- The rear half of the protective roof over an underground rig's operator; it stops stones and water.
- Datum: the middle of its front edge, where it meets the front half. Distances run backward.
- It lies on two rafters, 20 mm thick, inner faces at ±495, from 0 to 673, on two cross ribs at 435 and 673, and behind these on two brackets at ±410.
- The ribs' top edges are level out to ±553, then slope down to ±630, 94 mm lower.
- The roof ends 790 mm back.
- Two lamps hang below, 750 back and 290 to each side, each on two M8 bolts 44 apart across the rig.
- Load: 80 kN spread over the whole roof of 1,580 × 1,280 mm.
- The maker's press brake folds up to 1,250 mm.
- 60 a year.

Half the roof's length, 790 mm, fits the maker's 1,250 mm brake; the whole 1,580 wouldn't. So the panel is one sheet with two folds, level on top and sloping at both sides to follow the ribs. The slopes shed water and stones, and stiffen the side edges.

The spread load is 0.04 N/mm². Between rafters 990 mm apart, no reasonable sheet carries that by bending alone: 6 mm would yield. It isn't asked to. Welded along the rafters, it sags about 11 mm and hangs between them like a cloth, with roughly 70 MPa of tension. This is an estimate, to be tested with the whole roof. It takes the rafters as rigid; ahead of the first rib they give inward under the sheet's pull, some 420 N per mm of their length, so there it will sag more.

Mild steel S235 suits that job, since it stretches far before it tears. The laser cuts the outline and four 9 mm lamp holes, and the edges are broken by 0.3.

The part in CadQuery (millimetres):

```python
"""Rear roof panel. x runs backward and z up; the brief's datum, the middle of the front edge, lies at x = -500, y = 0, and the top skin at z = 2700."""

import math

import cadquery as cq


def mirrored(half):
    return [*half, *((-u, *rest) for u, *rest in reversed(half))]


def pair(half, middle=0):
    return (middle - half, middle + half)


CLEAR = {5: 5.5, 6: 6.6, 8: 9, 10: 11, 12: 14, 16: 18, 20: 22}
BEND_RADIUS = {2: 3, 3: 4, 4: 6, 5: 7, 6: 10, 8: 13}
SHEET_T = 6
EDGE_BREAK = 0.3  # every cut edge is dressed to this at the bench; it is drawn on the outline only, not on the round holes
ROOF_X = (-1290, 290)
ROOF_TOP = 2700
ROOF_EAVES = 2605
ROOF_HALF = 640
ROOF_SLOPE = 75
ROOF_LAMPS = [(-1125, -430, 0), (-915, -430, 0), (-1125, 430, 0), (-915, 430, 0), (250, -290, 180), (250, 290, 180)]


def roof_panel(start):
    """Half of the roof's length, for a brake of 1250"""
    length = (ROOF_X[1] - ROOF_X[0]) / 2
    radius = BEND_RADIUS[SHEET_T]
    bend = math.atan2(ROOF_TOP - ROOF_EAVES, ROOF_SLOPE)
    outer = mirrored([(ROOF_HALF, ROOF_EAVES), (ROOF_HALF - ROOF_SLOPE, ROOF_TOP)])
    inner = mirrored([
        (ROOF_HALF - SHEET_T * math.sin(bend), ROOF_EAVES - SHEET_T * math.cos(bend)),
        (ROOF_HALF - ROOF_SLOPE - SHEET_T * math.tan(bend / 2), ROOF_TOP - SHEET_T),
    ])
    sheet = (
        cq.Workplane("YZ")
        .workplane(offset=start)
        .polyline(outer + inner[::-1])
        .close()
        .extrude(length)
        .edges("|X").edges(">>Z[-2]").fillet(radius)
        .edges("|X").edges(">Z").fillet(radius + SHEET_T)
    )
    bolts = [(x, y + v) for x, y, _ in ROOF_LAMPS for v in pair(22) if 0 < x - start < length]
    return (
        sheet.copyWorkplane(cq.Workplane("XY", origin=(0, 0, ROOF_TOP)))
        .pushPoints(bolts)
        .hole(CLEAR[8], SHEET_T)
    )


def dressed(blank, thickness, size):
    """Sheet with its cut edges broken on both skins; round holes are left as cut."""
    ends = blank.edges("<X or >X").filter(lambda e: abs(e.Length() - thickness) > 0.01)
    eaves = blank.edges("|X").filter(lambda e: e.Center().z < ROOF_EAVES + 1)
    return blank.newObject(ends.vals() + eaves.vals()).chamfer(size)


result = dressed(roof_panel(sum(ROOF_X) / 2), SHEET_T, EDGE_BREAK)
```
